The work table of a benchtop robot slides along a trough whose fixed cover runs lengthwise through the table itself. Datum: table's middle (x, y), rail seat (z).

- Fixtures: plane at z 57, M5 at (±64, ±50), 5 H7 dowels at (±64, 0).
- Slider: seat at z 26, M4 screws from below at (±41, −44/56); boss 41 wide, top z 36.5; ball nut flange 48 wide, y −60 to −50, up to z 34.
- Cover: 118 wide, crown radius 268, top z 52.2, skirts 2 thick down to z 34.5; middle underside z 41.5 out to x ±39.
- Trough lips: x 46 to 49.5, top z 35; deck z 25.
- At least 1.2 mm of air to everything fixed, and no straight way in for drips.
- Load from an overhanging fixture: 1,020 N down at one M5 hole, 680 N up at the one diagonally opposite.
- 400 a year.

The table has to reach round the cover and under its skirts to the slider. That is a C-shaped section, the same all along, so I extrude it in 6063 and saw it 120 mm long.

Only 3 mm is left over the cover's crown, too thin to carry work. Fixtures therefore rest on two pads, 11 mm wide and 0.5 mm proud, directly over the side walls. The load goes down the walls, under the skirts and inward to the feet. The most strained place is over the trough's lip, where the section is 5.5 mm thick. If half the length carries the loaded corner, 1,020 x 18.8 / (60 x 5.5² / 6) gives 63 MPa, well within what 6063-T6 bears.

Skirt and lip each stand in a groove with 1.3 mm of air at the sides, so a drip would have to climb once on either way in: 9.5 mm out of the skirt's groove, or 10 mm from the deck over the lip.

The die leaves stock on the pads, the feet and the gap between them, and these are milled. The gap is finished at 41.1 mm and locates the table on the 41 mm boss. A pocket 50 mm wide and 17 mm deep in the front clears the nut's flange.

CAD program (FreeCAD, mm):

```python
"""Table."""

import math
import FreeCAD as App
import Part
from FreeCAD import Vector

PITCH = {2.5: 0.45, 3: 0.5, 4: 0.7, 5: 0.8, 6: 1, 8: 1.25}  # ISO metric coarse
DRILL_POINT = 140
LEAD_IN = 0.5
TROUGH_W = 92
TROUGH_DEPTH = 25
LIP_T, LIP_H = 3.5, 10
TABLE_W, TABLE_L, TABLE_TOP, TABLE_PAD, TABLE_RECESS = 138, 120, 57, 11, 0.5
TABLE_HOLES = (128, 100)
AIR = 1.3  # running gap in the labyrinth
COVER_W = 118
COVER_TOP = 52.2
COVER_ARCH = 268
COVER_T = 2
COVER_STEP_X = 40
COVER_SKIRT = 34.5
X_LEDGE = 26
NUT_BOSS_W = 41
NUT_BOSS_TOP = 37
X_SLIDER_BEHIND = 6
TABLE_SCREWS, TABLE_GAP, NUT_RELIEF, NUT_RELIEF_R = (82, 100), NUT_BOSS_W + 0.1, (50, 17), 6.5
DOWN = Vector(0, 0, -1)


def grid(across, along):
    return [(a * across / 2, b * along / 2) for a in (-1, 1) for b in (-1, 1)]


def drilled(d, depth, core, further):
    """A hole down from the origin."""
    tip = core / 2 / math.tan(math.radians(DRILL_POINT / 2))
    hole = Part.makeCylinder(d / 2, depth, Vector(0, 0, 0), DOWN)
    return hole.fuse([
        Part.makeCylinder(core / 2, further, Vector(0, 0, -depth), DOWN),
        Part.makeCone(core / 2, 0, tip, Vector(0, 0, -depth - further), DOWN)])


def tapped(d, depth):
    """Blind threads, drilled two pitches deeper."""
    return drilled(d, depth, d - PITCH[d], 2 * PITCH[d])


def reamed(d, depth):
    """Blind reamed holes, drilled 1 deeper."""
    lead_in = Part.makeCone(d / 2 + LEAD_IN, d / 2, LEAD_IN, Vector(0, 0, 0), DOWN)
    return drilled(d, depth, round(d) - 0.2, 1).fuse(lead_in).removeSplitter()


def about(size, middle=0):
    return middle - size / 2, middle + size / 2


def arch(u, drop=0):
    """Height of the X cover's arch."""
    return COVER_TOP - drop - COVER_ARCH + math.sqrt(COVER_ARCH**2 - u**2)


def table_body():
    """The table's section, corners (x, z) or (x, z, radius), along its whole length."""
    side, pad, low = TABLE_W / 2, TABLE_W / 2 - TABLE_PAD, TROUGH_DEPTH + 1.5
    lip, crest = (TROUGH_W / 2 - AIR, TROUGH_W / 2 + LIP_T + AIR), TROUGH_DEPTH + LIP_H + 1.5
    skirt, dip, hump = (COVER_W / 2 - COVER_T - AIR, COVER_W / 2 + AIR), COVER_SKIRT - 2, crest + 5.5
    gap = TABLE_GAP / 2
    half = [
        (pad, TABLE_TOP - TABLE_RECESS), (pad, TABLE_TOP), (side, TABLE_TOP), (side, low, 7), (lip[1], low, 5), (lip[1], crest, 2.5), (lip[0], crest, 2.5),
        (lip[0], X_LEDGE), (gap, X_LEDGE), (gap, NUT_BOSS_TOP), (COVER_STEP_X - 1, NUT_BOSS_TOP, 3), (COVER_STEP_X + 3, hump, 5),
        (skirt[0], hump, 6), (skirt[0], dip, 1.5), (skirt[1], dip, 1.5), (skirt[1], arch(skirt[1], -AIR), 3)]

    y = -TABLE_L / 2
    points = [Vector(-c[0], y, c[1]) for c in half[::-1]] + [Vector(c[0], y, c[1]) for c in half]
    roof = Part.Arc(points[-1], Vector(0, y, arch(0, -AIR)), points[0]).toShape()
    section = Part.Face(Part.Wire(Part.makePolygon(points).Edges + [roof]))
    body = section.extrude(Vector(0, TABLE_L, 0))

    for x, z, radius in (c for c in half if len(c) == 3):
        middles = [Vector(-x, 0, z), Vector(x, 0, z)]
        edges = [e for e in body.Edges if any(e.CenterOfMass.distanceToPoint(m) < 0.01 for m in middles)]
        body = body.makeFillet(radius, edges)
    return body


def nut_relief():  # in the table's feet, round the ball nut's flange
    width, depth = NUT_RELIEF
    relief = Part.makeBox(width, 2 * depth, NUT_BOSS_TOP + 0.5, Vector(-width / 2, -TABLE_L / 2 - depth, 0))
    return relief.makeFillet(NUT_RELIEF_R, [e for e in relief.Edges if e.BoundBox.ZLength > 1])


def make_table():
    table = table_body().cut(nut_relief())
    holes = [tapped(5, 15).translated(Vector(u, v, TABLE_TOP)) for u, v in grid(*TABLE_HOLES)]
    holes += [reamed(5, 12).translated(Vector(u, 0, TABLE_TOP)) for u in about(TABLE_HOLES[0])]
    upward = tapped(4, 8.2).rotated(Vector(0, 0, 0), Vector(1, 0, 0), 180)
    holes += [upward.translated(Vector(u, X_SLIDER_BEHIND + v, X_LEDGE)) for u, v in grid(*TABLE_SCREWS)]
    return table.cut(holes).removeSplitter()


result = make_table()
Part.show(result)
```
